- Joins the rear left leg of a spraying drone to the underside of a cast crossbeam.
- Datum: the point where the leg's axis meets that flat underside.
- Leg: 25 mm aluminium tube. Going down, it leans 6.6° outboard and 19° aft. Its end is 13 mm down the axis, and a 4.2 mm cross hole, running fore and aft, is 42 mm down.
- Crossbeam: three tapped M5 holes, at 35 mm inboard and 24 forward; 65 inboard and 24 forward; 65 inboard and 32 aft. The underside stops at the datum: the crossbeam's slanted end passes there, 33° from fore and aft, and runs inboard as it goes aft.
- Bad landing: 1,010 N upward on a foot 61 mm outboard, 27 mm aft and 542 mm below.
- The tube must sit without rattle.
- Mud and wash water; 50,000 a year.

A flat flange and a sleeve that leans two ways would be slow to machine from solid, so this is an A380 die casting, bored and drilled afterwards.

The foot's force tips the socket about the crossbeam's slanted end. The foot stands 61 × cos 33° + 27 × sin 33° = 66 mm outside that edge, which makes 1,010 N × 66 mm = 67 N·m. The screws lie 42, 68 and 37 mm inside it. Shared by distance, that pulls about 0.6 kN on the forward one of the two far M5 screws and 0.3 kN on the aft one, which is light. The flange is 6 mm thick, and a rib runs from between those screws down the sleeve.

The sleeve reaches 62 mm down the axis, so it holds 49 mm of tube. It is 35 mm across at the top and tapers by 1° to a wall of about 3.6 mm at the mouth. The bore is 25.2 mm, to let a coated tube in. A slit 38 mm long on the outboard side lets the cross bolt squeeze the sleeve onto the tube, between two flat lands.

One need is missed. Above the tube's end the casting has a pocket, 25 mm across and 10 mm deep, with a closed floor. The crossbeam covers only its inboard half, so mud and wash water get in and stay. It must get a 4 mm drain hole through the sleeve's forward wall, 8 mm down the axis and parallel to the cross hole. That hole meets the pocket's floor and falls 19° toward the outside.

The model, in build123d:

```python
"""Rear left leg socket."""

from functools import cache
from math import cos, hypot, radians, sin, tan
from typing import NamedTuple
from build123d import *

FRONT, REAR = -1, 1
CUT = Mode.SUBTRACT
PITCH = {2: 0.4, 2.5: 0.45, 3: 0.5, 4: 0.7, 5: 0.8, 6: 1.0, 8: 1.25}


class Drilling(NamedTuple):
    """A hole that is drilled after forming. With thread, d is the thread's size and thread its depth."""

    at: tuple
    along: tuple
    d: float
    depth: float
    thread: float = 0
    reamed: bool = False
    pitch: float = 0

    @property
    def core(self):
        return round(self.d - (self.pitch or PITCH[self.d]) + 0.01, 1) if self.thread else self.d

    def seat(self, lift=0.0):
        """Where a screw's head bears, lift above the hole's mouth."""
        return facing(self.at, -Vector(self.along)) * Pos(0, 0, lift)


def slope(angle):
    return tan(radians(angle))


def facing(origin, way):
    return Plane(origin, z_dir=way).location


def spot(place, *point):
    """A point of a piece, in the frame that the piece is placed in."""
    return (place * Pos(*point)).position


def heading(place, *way):
    return (spot(place, *way) - place.position).normalized()


def level(z):
    return Plane.XY.offset(z)


def oblong(x0, x1, y0, y1, radius=0):
    return [(x0, y0, radius), (x1, y0, radius), (x1, y1, radius), (x0, y1, radius)]


def outline(corners):
    """A sketch through corners (x, y) or (x, y, radius)."""
    turning = sum(a[0] * b[1] - a[1] * b[0] for a, b in zip(corners, [*corners[1:], corners[0]]))
    with BuildSketch() as sketch:
        Polygon(*[c[:2] for c in corners[:: 1 if turning > 0 else -1]], align=None)
        for x, y, radius in (c for c in corners if len(c) > 2 and c[2]):
            fillet(sketch.vertices().sort_by_distance((x, y, 0))[0], radius)
    return sketch.face()


def prism(corners, plane, height, draft=0.0, mode=Mode.ADD):
    """An outline on a plane, extruded by height (backward if negative), which narrows by draft."""
    face = plane * (outline(corners) if isinstance(corners, list) else corners)
    if not draft:
        return extrude(face, abs(height), dir=plane.z_dir * height, mode=mode)
    solid = Solid.extrude(face, plane.z_dir * height)
    sides = [f for f in solid.faces() if abs(f.normal_at().dot(plane.z_dir)) < 0.5]
    solid = solid.draft(sides, Plane(plane.origin, z_dir=plane.z_dir * height), draft)
    return feature(solid, mode)


def feature(solid, mode=Mode.ADD):
    """Puts a solid into the piece that is being built; outside a piece it is only handed back."""
    if BuildPart._get_context(log=False):
        add(solid, mode=mode)
    return solid


def turned(profile, place=Location(), mode=Mode.ADD):
    """A profile of (radius, z) corners, revolved about the z of place."""
    return revolve(place * (Plane.XZ * outline(profile)), Axis(place), mode=mode)


def peg(start, way, d, length, draft=0.0, mode=Mode.ADD):
    """A round boss or cored hole, d across at start, which narrows by draft."""
    tip = d / 2 - length * slope(draft)
    return turned([(0, 0), (d / 2, 0), (tip, length), (0, length)], facing(start, way), mode)


def drill(holes):
    for hole in holes:
        r = hole.core / 2
        mouth = [(hole.d / 2, 0), (hole.d / 2, hole.thread), (r, hole.thread)] if hole.thread else [(r, 0)]
        turned([(0, 0), *mouth, (r, hole.depth), (0, hole.depth + r * slope(31))], facing(hole.at, hole.along), CUT)


BEAM_BOTTOM = {FRONT: 424, REAR: 542}


def on_side(point, side):
    return Vector(side * point[0], *point[1:])


LEG_D = 25
LEG_BEND = 55
LEG_FOOT_X = 222
LEG_LEAN = 6.6
LEG_BENDS = [(-322, 140, 1), (-296, LEG_BEND, 1), (-122, 35, -1), (160, 35, -1), (315, LEG_BEND, 1), (370, 125, 1)]
LEG_RAKE = {FRONT: 23, REAR: 19}
SOCKET_T, SOCKET_DROP, SOCKET_LENGTH, SOCKET_D, SOCKET_LAND, SOCKET_BOLT = 6, 13, 62, 35, 18.5, 42
SOCKET_BORE, SOCKET_SLIT = LEG_D + 0.2, 38  # bored for the coated tube, and slit so that its bolt squeezes it
HOOP = Pos(LEG_FOOT_X, 0, LEG_D / 2) * Rot(Y=-LEG_LEAN)
SOCKET_SCREWS = {FRONT: [(143, -213), (108, -213), (108, -262)], REAR: [(126, 264), (96, 264), (96, 320)]}


def leg_axis(end, z):
    """The point on the axis of the right front or rear leg at height z above the ground, and the way up along it."""
    y, high, _ = LEG_BENDS[0 if end == FRONT else -1]
    rake = radians(LEG_RAKE[end])
    knee, up = spot(HOOP, 0, y + end * LEG_BEND * cos(rake), high + LEG_BEND * sin(rake)), heading(HOOP, 0, -end * sin(rake), cos(rake))
    return knee + up * ((z - knee.Z) / up.Z), up


def leg_place(end, side, z):
    """z up along the leg, x inboard."""
    at, up = (on_side(tuple(v), side) for v in leg_axis(end, z))
    return Plane(at, x_dir=Vector(-side, 0, 0) + up * side * up.X, z_dir=up).location


def cross_hole(place, point, d, half):
    """A hole right through, along the y of place."""
    return Drilling(tuple(spot(place, point[0], half, point[1])), tuple(heading(place, 0, -1, 0)), d, 2 * half + 1)


def socket_top(end, side):
    """The crossbeam's underside, in the frame of a leg socket."""
    return Plane(leg_place(end, side, BEAM_BOTTOM[end]).inverse() * Pos(0, 0, BEAM_BOTTOM[end]))


def socket_holes(end, side):
    top = socket_top(end, side)
    flange = [Drilling(tuple(top.from_local_coords((side * x, y))), tuple(-top.z_dir), 5.5, SOCKET_T + 1) for x, y in SOCKET_SCREWS[end]]
    return [*flange, cross_hole(Location(), (0, -SOCKET_BOLT), 4.2, SOCKET_LAND)]


SOCKET_FLANGE = {FRONT: [(96, -201), (158, -201), (200, -246), (194, -292), (150, -290), (96, -273)],
                 REAR: [(84, 252), (186, 256), (186, 314), (140, 332), (84, 332)]}


def socket_pocket(mode=Mode.ADD):
    return peg((0, 0, 3 - SOCKET_DROP), (0, 0, 1), LEG_D, 25, -3, mode)


@cache
def socket_casting(end, side):
    top = socket_top(end, side)
    rim = [top.from_local_coords((side * x, y)) for x, y in SOCKET_FLANGE[end]]
    with BuildPart() as part:
        gate = max(p.X for p in rim)  # the inner edge is squared off
        prism([(gate - p.Z * slope(1) if k in (0, len(rim) - 1) else p.X, p.Y, 9) for k, p in enumerate(rim)], level(50), -110, 1)
        split(bisect_by=top.offset(-SOCKET_T), keep=Keep.TOP)
        peg((0, 0, 12), (0, 0, -1), SOCKET_D, SOCKET_LENGTH + 12, 1)
        prism(oblong(-6, 6, -SOCKET_LAND, SOCKET_LAND, 2), level(12), -SOCKET_LENGTH - 12, 0.7)
        middle = sum((top.from_local_coords((side * x, y)) for x, y in SOCKET_SCREWS[end][1:]), Vector()) / 2
        toward = Plane((0, 0, 40), x_dir=(middle.X, middle.Y, 0), z_dir=(0, 0, 1))
        reach, foot = hypot(middle.X, middle.Y), Vector(0, 0, -SOCKET_LENGTH)
        rib = prism(oblong(0, reach, -3.2, 3.2), toward, -40 - SOCKET_LENGTH, 1, Mode.PRIVATE)
        add(rib.split(Plane(foot, z_dir=(middle - Vector(0, 0, 9) - foot).cross(toward.y_dir))))
        split(bisect_by=top, keep=Keep.BOTTOM)
        peg((0, 0, -SOCKET_DROP), (0, 0, -1), LEG_D - 1.6, SOCKET_LENGTH, -0.6, CUT)
        prism(oblong(-SOCKET_D, 0, -1, 1), level(SOCKET_SLIT - SOCKET_LENGTH), -SOCKET_SLIT - 1, -0.7, CUT)
        socket_pocket(CUT)
    return part.part


end = REAR
side = -1

with BuildPart() as part:
    add(socket_casting(end, side))
    peg((0, 0, -SOCKET_DROP), (0, 0, -1), SOCKET_BORE, SOCKET_LENGTH, mode=CUT)
    drill(socket_holes(end, side))

result = part.part
```
